- Body of a robot joint: it holds gear, motor and brake, and carries the next link at its side.
- Datum: output face z = 0, joint axis z, side port toward +x.
- Gear unit: 80 mm across, up to z = 28.5; twelve M3 screws on a 73 mm circle, first at 15°.
- Lip seal 28 × 4 at z = 29.5. Bearing 32 × 7 at z = 34.3, on a 0.8 mm wave spring.
- Stator 60 × 16 at z = 45.5, windings 4 mm beyond each end.
- Rear plate with 60 mm spigot at z = 68; three M3 studs at radius 37, at 60, 180 and 300°.
- Port: axis at z = 60, face at x = 58.8. It takes a 78.93 mm spigot, 8.5 long, with ten radial M3 screws and a 3 mm index pin. A rubber band covers the screws, on a seat 86 mm across.
- A round board, 82 mm across, at z = 86 must be reachable.
- Wires: the motor leads leave the barrel toward −y, just below z = 68; the bus wires and their plug pass from the board out through the port.
- A cap with a foam gasket closes the upper rim, which is 92.5 mm across and crosses the joint axis at z = 88.
- Torque up to 117 Nm; motor heat must escape.
- 8,000 a year.

This is a hollow T with an inner barrel, too much to mill from solid 8,000 times a year. I die-cast it in A380 with three cores: gear room from below, motor room from above, port from the side. Draft is 1 to 2°, on some short faces up to 4°, and the seats carry about 0.3 mm of stock or more for boring.

A 5 mm bulkhead separates gear and motor. It takes the twelve gear screws, each loaded with 117 / (12 × 0.0365) = 267 N. The motor barrel stands on it with a wall of about 3.5 mm, and three 7 mm ribs tie it to the outer wall. They carry the rear plate's studs and lead heat outward.

Bores follow the fits: 60.05 for the bonded stator, 32.01 for the floating bearing, 27.96 to grip the seal.

The upper rim slants by 20°. At the port it clears the port's top at z = 104; opposite, it drops to about 71, so the board lies open to hands and tools.

The model, in build123d:

```python
"""Large housing."""

from functools import cache
from math import cos, radians, sin, tan
from build123d import *

UPPER_OFFSET = 120
GAP = 1.2
BAND_STEP = 1.0
SOCKET_WALL = 3.5
INDEX_RELIEF = 2
FIT = 0.03
BOND = 0.05
PRESS = 0.01
LEAD_IN = 0.4
RADIAL_HEAD = 5.6
RADIAL_SINK = 0.2
CAST_STOCK, DRAFT, BLEND = 0.4, 1.0, 4
RACE_Z, BULKHEAD, RIB = 0.5, 5, 7
POST_ANGLES = (60, 180, 300)
POST_THREAD = 6
PLATE_LUG = 3
BOARD = 1.6
BOARD_POST = 10
WAVE = 0.8
WASHER = 1.2
WASHER_W = 4.5
STAR = 1.5
FLAT = 0.45
CIRCLIP_PLAY = 0.1
PLATE_LIP = 1.2
TUBE_WALL = 0.75
CODE_T = 1
READER_GAP = 1.3
OUTPUT_RING_H = 4
LEAD_SLOT = 6
DOWEL_D = 3
PITCH = {2: 0.4, 2.5: 0.45, 3: 0.5, 4: 0.7, 6: 1.0}
CLEARANCE = {2.5: 2.9, 3: 3.4, 4: 4.5, 6: 6.6}


class Size:
    """One size of joint. z runs from the housing's output face to the cap; the port points along +x."""

    def __init__(self, name, **sizes):
        self.name = name
        vars(self).update(sizes)
        self.seat_d = self.port_d - 2 * BAND_STEP
        self.socket_d = self.seat_d - 2 * SOCKET_WALL
        self.flange_z = -GAP - self.band
        self.race_top = RACE_Z + self.race_w
        self.floor = self.gear_top + BULKHEAD
        self.seal_z = self.gear_top + 1
        self.wave_z = self.seal_z + self.seal_w
        self.front_z = self.wave_z + WAVE
        self.front_top = self.front_z + self.bearing_w
        self.web_top = self.front_top - 0.3
        self.stack_z = self.web_top + 0.5 + self.winding
        self.barrel_top = self.stack_z + self.stack + self.winding + 2.5
        self.rear_z = self.barrel_top - 0.2
        self.rear_top = self.rear_z + self.bearing_w
        self.plate_top = self.rear_top + PLATE_LIP
        self.brake_z = self.plate_top + 0.5
        self.disc_z = self.brake_z + 2 * WASHER + STAR
        self.nut_z = self.disc_z + self.disc[2]
        self.board_z = self.plate_top + BOARD_POST
        self.board_top = self.board_z + BOARD
        self.shaft_top = self.board_z - READER_GAP
        self.code_z, self.code_bore = self.shaft_top - CODE_T, self.shaft_bore + 1.6
        self.cam_top = self.gear_top - 0.5
        self.cam_z = self.cam_top - self.cam_w
        self.cup_z = self.race_floor - RACE_Z
        self.boss_top = self.cup_z + self.cup_boss
        self.nose_seal_z = self.boss_top + 1
        self.shaft_z = self.nose_seal_z + 0.5
        self.groove_z = self.cam_z - self.circlip[1] - CIRCLIP_PLAY
        self.tube_z = self.flange_z + 2.5
        self.tube_top = self.board_top + READER_GAP + OUTPUT_RING_H
        self.boss_z = self.board_top + self.cap_post
        self.nose_d, self.rotor_bore = self.shaft_d - 1, self.shaft_d + 2
        self.plate_r = self.post_r + 3.2
        self.lug_top = self.barrel_top + PLATE_LUG
        self.board_post = self.board_z - self.lug_top
        self.flats, self.brake_flats, self.tube_bore = self.nose_d - 2 * FLAT, self.brake_d - 2 * FLAT, self.tube_d - 2 * TUBE_WALL
        self.washer_d = self.brake_d + 2 * WASHER_W


LARGE = Size("Large", port_d=88, rim_d=92.5, port_z=60, rim_z=88, slope=20, cap_top=113, band=8.5,
             post_r=37, cap_inset=(7, 14),
             radials=10, wall_r=40.5, barrel_r=33.5, board_r=41, cap_post=15, pin_r=23, tube_d=12, shaft_bore=13, plug_way=20, bundle=3.2, brake_d=18, disc=(0.45, 1.05, 0.8, 100),
             gear=20, gear_d=80, gear_top=28.5, gear_screws=(12, 3, 30, 36.5, 15), cup_d=50, boss_d=32, cup_boss=5, cam_w=7.5, o_ring=65,
             race_d=60, race_w=12, roller=4, race_floor=3, pilot_d=16, flange_screws=(8, 4, 12, 12.5), journal=17, circlip=(18, 1.2),
             shaft_d=20, bearing="6804", bearing_d=32, bearing_w=7, seal_d=28, seal_w=4, hub_d=37.2,
             stator_d=60, rotor_d=35, stack=16, winding=4, motor="0.6 Nm, 0.8 peak, 3000 rpm 190 W", rated=40, peak=56, speed=180)
LARGE_PORT = UPPER_OFFSET - LARGE.port_z - GAP


def lean(length, angle=DRAFT):
    return length * tan(radians(angle))


def polar(r, angle, z=0):
    return Vector(r * cos(radians(angle)), r * sin(radians(angle)), z)


def around(count, r, z=0, start=0):
    return [Pos(polar(r, start + 360 * k / count, z)) for k in range(count)]


def posts(j, z=0):
    return [Rot(0, 0, angle) * Pos(j.post_r, 0, z) for angle in POST_ANGLES]


def radials(j, z, r):
    """Places of the radial screws of a connection; their z points outward."""
    return [Rot(0, 0, 360 * (k + 0.5) / j.radials) * Pos(r, 0, z) * Rot(0, 90, 0) for k in range(j.radials)]


def half_section(points):
    """A section to revolve about z, from (radius, z) corners; a third number rounds the corner."""
    with BuildSketch(Plane.XZ) as sketch:
        with BuildLine():
            Polyline([p[:2] for p in points], close=True)
        make_face()
        for r, z, radius in (p for p in points if len(p) == 3):
            fillet(sketch.vertices().sort_by_distance((r, z))[0], radius)
    return sketch.sketch


def annulus(bore, d, z0, z1):
    return half_section([(bore / 2, z0), (d / 2, z0), (d / 2, z1), (bore / 2, z1)])


@cache
def drilled(d, depth):
    """A flat-bottomed or through hole, from z = 0 down."""
    with BuildPart() as hole:
        revolve(annulus(0, d, -depth, 0))
    return hole.part


@cache
def tapped(d, depth):
    """A blind tapped hole from z = 0 down, drilled two pitches deeper."""
    core, end = (d - PITCH[d]) / 2, -depth - 2 * PITCH[d]
    with BuildPart() as hole:
        revolve(half_section([(0, 0), (d / 2, 0), (d / 2, -depth), (core, -depth), (core, end), (0, end - lean(core, 20))]))
    return hole.part


@cache
def socket_bore(j):
    """The female half of a connection, from its face at z = 0 down: bore, lead-in, countersunk radial holes and the slot for the index pin."""
    r, head, hole = j.socket_d / 2, RADIAL_HEAD / 2 + RADIAL_SINK, CLEARANCE[3] / 2
    with BuildPart() as sunk:
        revolve(half_section([(0, 0.1), (head + 0.1, 0.1), (hole, hole - head), (hole, -SOCKET_WALL - 0.5), (0, -SOCKET_WALL - 0.5)]))
    with BuildPart() as bore:
        revolve(half_section([(0, 0), (r + LEAD_IN, 0), (r, -LEAD_IN), (r, -j.band), (0, -j.band)]))
        with Locations(radials(j, -j.band / 2, j.seat_d / 2)):
            add(sunk.part)
        with Locations((r - 1, 0)):
            Box(SOCKET_WALL + 2, DOWEL_D + FIT, j.band / 2 + INDEX_RELIEF, align=(Align.MIN, Align.CENTER, Align.MAX))
    return bore.part


def socket_core(j, depth):
    """The section of the die's core that forms a socket and the duct behind it."""
    mouth, duct, step = j.socket_d / 2 - 0.3, j.socket_d / 2 - 1.2, CAST_STOCK - j.band
    return half_section([(0, CAST_STOCK), (mouth, CAST_STOCK), (mouth - lean(j.band, 2), step), (duct, step), (duct - lean(depth + step, 1.5), -depth), (0, -depth)])


def slanted(z, slope, x=0):
    return Plane((x, 0, z), x_dir=(cos(radians(slope)), 0, sin(radians(slope))), z_dir=(-sin(radians(slope)), 0, cos(radians(slope))))


def port_plane(j, port):
    return Plane((port, 0, j.port_z), x_dir=(0, 0, 1), z_dir=(1, 0, 0))


def barrel_section(j, inset=0):
    r0, r1 = j.port_d / 2 + 0.4 - inset, j.rim_d / 2 - inset
    return half_section([(0, 0), (r0, 0), (r0 + (r1 - r0) * j.cap_top / j.rim_z, j.cap_top), (0, j.cap_top)])


@cache
def housing_skin(j, port):
    """The outside of the casting: a tapered barrel, the blended port with its band seat, and the slanted rim."""
    with BuildPart() as skin:
        revolve(Rot(0, 0, 180) * barrel_section(j))
        with BuildSketch(port_plane(j, 0)):
            Circle(j.port_d / 2 - 0.2)
        extrude(amount=port)
        fillet(skin.edges().filter_by(GeomType.BSPLINE), BLEND)
        split(bisect_by=port_plane(j, port - j.band), keep=Keep.BOTTOM)
        split(bisect_by=slanted(j.rim_z, j.slope), keep=Keep.BOTTOM)
        with BuildSketch(port_plane(j, port - j.band)):
            Circle(j.seat_d / 2)
        extrude(amount=j.band + CAST_STOCK)
        extrude(skin.faces().sort_by(Axis.Z)[0], amount=CAST_STOCK)
    return skin.part


@cache
def gear_core(j):
    """The room for the gear, with a relief round the bearing hub"""
    mouth, top, relief = j.gear_d / 2 - 0.3, j.gear_top - CAST_STOCK, j.web_top - 4
    outer, hub, way = j.stator_d / 2 + 0.5, j.hub_d / 2, j.shaft_d / 2 + 1
    with BuildPart() as core:
        revolve(half_section([(0, -CAST_STOCK), (mouth, -CAST_STOCK), (mouth - lean(j.gear_top), top), (outer, top), (outer - 0.5, relief, 1), (hub + 0.5, relief, 1),
                              (hub, top), (way + 0.1, top), (way, j.seal_z + CAST_STOCK), (0, j.seal_z + CAST_STOCK)]))
    return core.part


def wall_section(j):
    return [(j.wall_r, j.floor), (j.wall_r + lean(j.cap_top - j.floor), j.cap_top), (0, j.cap_top)]


@cache
def motor_core(j):
    """The room in and round the motor barrel, less the three ribs that tie it to the wall"""
    s, seal, seat, stator = CAST_STOCK, j.seal_d / 2, j.bearing_d / 2, j.stator_d / 2
    corner, *wall = wall_section(j)
    with BuildPart() as core:
        revolve(half_section([(0, j.seal_z + s), (seal - 0.5, j.seal_z + s), (seal - 0.3, j.wave_z + s), (seat - 0.5, j.wave_z + s), (seat - 0.3, j.web_top),
                              (stator - 1.5, j.web_top, 0.8), (stator - 1.3, j.stack_z + s), (stator - 0.7, j.stack_z + s), (stator - 0.3, j.barrel_top + s),
                              (j.barrel_r, j.barrel_top + s), (j.barrel_r + lean(j.barrel_top - j.floor, 1.5), j.floor, 0.8), (*corner, 0.8), *wall]))
        with BuildSketch(Plane.XY.offset(j.barrel_top + s)):
            with Locations([Rot(0, 0, angle) * Pos(j.barrel_r - 1.5, 0) for angle in POST_ANGLES]):
                Rectangle(14, RIB, align=(Align.MIN, Align.CENTER))
        extrude(amount=j.floor - j.barrel_top - 1, taper=-1.5, mode=Mode.SUBTRACT)
        with BuildSketch(Plane.XZ.offset(stator - 3)):
            with Locations((0, j.barrel_top + 1)):
                Trapezoid(9, LEAD_SLOT + 1, 86, align=(Align.CENTER, Align.MIN), rotation=180)
        extrude(amount=8)
    return core.part


@cache
def port_core(j, port):
    """The socket, the duct down to the barrel, and the window for the wires"""
    with BuildPart() as core:
        revolve(port_plane(j, port).location * socket_core(j, port - 5), Axis((0, 0, j.port_z), (1, 0, 0)))
        revolve(Rot(0, 0, 180) * barrel_section(j, 0.3), mode=Mode.SUBTRACT)
        with Locations(port_plane(j, j.wall_r)):
            Cone(j.port_d / 4 - 0.5, j.port_d / 4 + 0.5, 20)
        revolve(Rot(0, 0, 180) * half_section([(0, j.floor), *wall_section(j)]), mode=Mode.SUBTRACT)
    return core.part


def gear_screws(j, z):
    count, _, _, r, start = j.gear_screws
    return around(count, r, z, start)


def motor_bores(j):
    """Diameter and floor of the seats for stator, front bearing and lip seal. This bearing floats on the wave spring, which keeps the rear one against its lip."""
    return [(j.stator_d + BOND, j.stack_z), (j.bearing_d + PRESS, j.wave_z), (j.seal_d - 4 * PRESS, j.seal_z)]


@cache
def make_housing(j, port):
    r, (stator, seat, seal) = j.gear_d / 2, (d / 2 for d, _ in motor_bores(j))
    with BuildPart() as housing:
        add(housing_skin(j, port))
        for core in (gear_core(j), motor_core(j), port_core(j, port)):
            add(core, mode=Mode.SUBTRACT)
        split(bisect_by=Plane.XY)
        split(bisect_by=port_plane(j, port), keep=Keep.BOTTOM)
        revolve(half_section([(0, 0), (r + LEAD_IN, 0), (r, LEAD_IN), (r, j.gear_top), (0, j.gear_top)]), mode=Mode.SUBTRACT)
        revolve(half_section([(0, j.seal_z), (seal, j.seal_z), (seal, j.wave_z), (seat, j.wave_z), (seat, j.web_top - 0.6), (seat + 0.6, j.web_top),
                              (seat + 0.6, j.stack_z), (stator, j.stack_z), (stator, j.barrel_top - LEAD_IN), (stator + LEAD_IN, j.barrel_top),
                              (j.plate_r + 0.2, j.barrel_top), (j.plate_r + 0.2, j.barrel_top + 1), (0, j.barrel_top + 1)]), mode=Mode.SUBTRACT)
        with Locations(port_plane(j, port)):
            add(socket_bore(j), mode=Mode.SUBTRACT)
        with Locations(gear_screws(j, j.floor + 1)):
            add(drilled(j.gear_screws[1], BULKHEAD + 1), mode=Mode.SUBTRACT)
        with Locations(posts(j, j.barrel_top)):
            add(tapped(3, POST_THREAD + 1), mode=Mode.SUBTRACT)
    return housing.part


result = make_housing(LARGE, LARGE_PORT)
```
